- Horizontal member that runs from front to rear in the frame of a benchtop machine's cabinet. One design serves six places: low, at mid height and at the top. 360 a year.
- Each end butts against a 25 mm square upright, or in one place against a cross member of the same section; the facing sides are 740 mm apart.
- Each of these has a slot on its centreline, 6.4 mm wide with 2 mm lips, in which the head of an M6 button screw can slide.
- Depending on the place, it holds the edge of a 4 mm window in a rubber channel (6.4 mm wide, 7.2 mm deep) on one side or on two adjacent sides, or M4 nuts for a tray of electrics.
- Sides that face outward must be smooth.
- Worst load: 100 N at mid length, from the tray.
- Dry room with plastic dust.

The six places differ only in which way the windows and the tray lie. No place needs more than two adjacent open sides, so a profile with slots in two neighbouring faces fits them all when it is turned about its length. The other two faces are closed and easy to wipe.

I take the 25 mm series in 6063-T6, to match the uprights, and saw it to 740 mm. Each end is tapped M6, 17 mm deep, straight into the 5 mm core. A 16 mm button screw stands off by the upright's 2 mm lip, so 14 mm of it is in the thread. The rail then slides along its uprights and is tightened there.

The section's I is about 17,000 mm⁴. With 100 N in the middle it sags 100 x 740³ / (48 x 70,000 x 17,000) = 0.7 mm, which neither a window in rubber nor a tray minds.

The model, in OpenSCAD:

```openscad
// Side rail, drawn standing on end: z runs along its length, from one end face.

$fn = 96;
eps = 0.01;

DEPTH = 790;
BAR = 25;                                   // 25 series profile, slot 6
HALF = BAR / 2;
SLOT_W = 6.4;
SLOT_LIP = 2;
SLOT_ROOM = 13;
SLOT_DEPTH = 7.2;
CORE = 5;
END_TAP = 17;
CORNER_CELL = 3.5;
CORNER_IN = 3;
SIDE = DEPTH - 2 * BAR;

// The corners of a section that is symmetric about x = 0.
function mirrored(half) =
    concat(half, [for (i = [len(half) - 1 : -1 : 0]) [-half[i][0], half[i][1]]]);

// The hollow behind the +y face of the 25 series profile.
module slot_room() {
    polygon(mirrored([
        [SLOT_ROOM / 2, HALF - SLOT_LIP],
        [SLOT_ROOM / 2, HALF - 4],
        [3.3, HALF - SLOT_DEPTH]
    ]));
}

// 25 x 25 with closed outer faces; the slots open to +x, +y and, with three, -x.
module bar_section(slots) {
    difference() {
        offset(r = 2) square(BAR - 4, center = true);
        circle(d = CORE);
        for (side = [0 : 3])
            rotate(90 * side) slot_room();
        for (x = [-1, 1], y = [-1, 1])
            translate([x, y] * (HALF - CORNER_IN))
                square(CORNER_CELL, center = true);
        for (i = [0 : slots - 1])
            rotate(90 * i)
                translate([HALF - SLOT_LIP / 2, 0])
                    square([SLOT_LIP + 2 * eps, SLOT_W], center = true);
    }
}

module tap_ends(z0, z1, m, depth) {
    translate([0, 0, z0 - eps]) cylinder(d = m, h = depth + eps);
    translate([0, 0, z1 - depth]) cylinder(d = m, h = depth + eps);
}

module cross_rail(slots, length) {
    difference() {
        linear_extrude(length) bar_section(slots);
        tap_ends(0, length, 6, END_TAP);
    }
}

cross_rail(2, SIDE);
```
